Design the floor that lies on top of a quadcopter's four arm roots and carries its electronics. Datum: a point on the centre line, y toward the tail; all positions are in mm and mirrored left and right.

From below come M3 bolts at the corners of a 30.5 square about (0, -12.5), and at (26, -36) and (26, 4). They must tighten with nobody holding anything above. M3 screws also pass freely into standoffs at (27, -46), (25, 21) and (16, 86), and into a video transmitter on a 30.5 square about (0, 54), which needs air from below. A heat sink's round boss, 24.6 across, must reach the arms at (0, -12.5).

The arms are 6 thick, with a 3 mm plate under them. The worst load is 45 N upward from each of two rear motors, 149.5 behind the heat sink's centre. Keep it light: 3,000 a year, flown outdoors.

With the plate below, this floor forms a sandwich: the arms hold the two apart, so bending becomes pull and push. At 3 mm thick their centres are 9 mm apart, and 90 N × 149.5 / 9 gives about 1,500 N in each. Phenolic laminate is light and strong enough for that.

The weakest section is beside the 25 mm window for the heat sink. I leave 11.5 mm on each side, so 69 mm² carries the force at 22 MPa.

The eight bolts that nobody can hold from above get 4.2 mm holes for M3 broaching nuts, whose knurls bite into the laminate. The nearest lies about 7 mm from the window's edge. All other screws get 3.2 mm clearance holes.

Behind the arms the plate narrows to a tongue, with small lobes where the transmitter's and standoffs' screws need edge distance. A 16 mm hole lets air up to the transmitter. It is all one flat outline, so it is routed from sheet without form tools.

The model, in CadQuery:

```python
"""Deck."""

import math
import cadquery as cq

PLATE_T = 3
M3_CLEAR = 3.2
PRESS_NUT_HOLE = 4.2  # for an M3 broaching nut, whose 4.7 knurl cuts into the laminate
STACK_PITCH = 30.5  # standard flight stack and transmitter pattern
STACK_Y = -12.5
VTX_Y = 54
FRONT_POST = (27, -46)
REAR_POST = (25, 21)
TAIL_POST = (16, 86)
FRONT_BOLT, REAR_BOLT = (26, -36), (26, 4)
WAIST = [(30.5, -52, 4.5), (32.5, -43, 5), (30.5, -32, 8), (24, -22, 14), (24, -10, 14), (30.5, 0, 6), (32.5, 14, 8), (30, 27, 5)]
DECK_EDGE = [(8, -46, 8), (18, -51, 6), *WAIST, (19.5, 27, 4), (19.5, 42, 4), (17, 46, 5), (17, 62, 5), (19.5, 66, 4), (19.5, 72, 4), (17, 76, 5),
             (20.5, 82, 5), (20.5, 90.5, 4.5), (12, 90.5, 4), (8, 86.5, 4)]
BAY_HOLE = 16
SINK_WINDOW = 25  # in the deck, for the heat sink's boss


def rounded(corners):
    """A wire through (x, y, radius) corners; a radius shrinks where its two sides are too short for it."""
    points = [cq.Vector(c[0], c[1], 0) for c in corners]
    count = len(points)
    sides = [points[(i + 1) % count] - points[i] for i in range(count)]
    turns = [sides[i - 1].getAngle(sides[i]) for i in range(count)]
    wanted = [c[2] * math.tan(turn / 2) for c, turn in zip(corners, turns)]
    room = [min(1, sides[i].Length / max(wanted[i] + wanted[(i + 1) % count], 1e-9)) for i in range(count)]
    cut = [wanted[i] * min(room[i - 1], room[i]) for i in range(count)]
    edges = []
    for i in range(count):
        back, ahead = sides[i - 1].normalized(), sides[i].normalized()
        start, end = points[i] + ahead * cut[i], points[(i + 1) % count] - ahead * cut[(i + 1) % count]
        if cut[i] > 1e-6:
            edges.append(cq.Edge.makeTangentArc(points[i] - back * cut[i], back, start))
        if (end - start).Length > 1e-6:
            edges.append(cq.Edge.makeLine(start, end))
    return cq.Wire.assembleEdges(edges)


def other_side(corners):
    return [(-c[0], *c[1:]) for c in reversed(corners)]


def whole(half):
    return half + [c for c in other_side(half) if c[0]]


def pairs(*points):
    return [(side * x, y) for x, y in points for side in (1, -1)]


def square(y):
    """The four holes of a stack pattern about (0, y)."""
    return pairs((STACK_PITCH / 2, y - STACK_PITCH / 2), (STACK_PITCH / 2, y + STACK_PITCH / 2))


result = (
    cq.Workplane("XY")
    .add(rounded(whole(DECK_EDGE)))
    .toPending()
    .pushPoints([(0, STACK_Y)])
    .circle(SINK_WINDOW / 2)
    .pushPoints([(0, VTX_Y)])
    .circle(BAY_HOLE / 2)  # air for the transmitter
    .pushPoints(pairs(FRONT_POST, REAR_POST, TAIL_POST) + square(VTX_Y))
    .circle(M3_CLEAR / 2)
    .pushPoints(pairs(FRONT_BOLT, REAR_BOLT) + square(STACK_Y))
    .circle(PRESS_NUT_HOLE / 2)
    .extrude(PLATE_T)
)
```
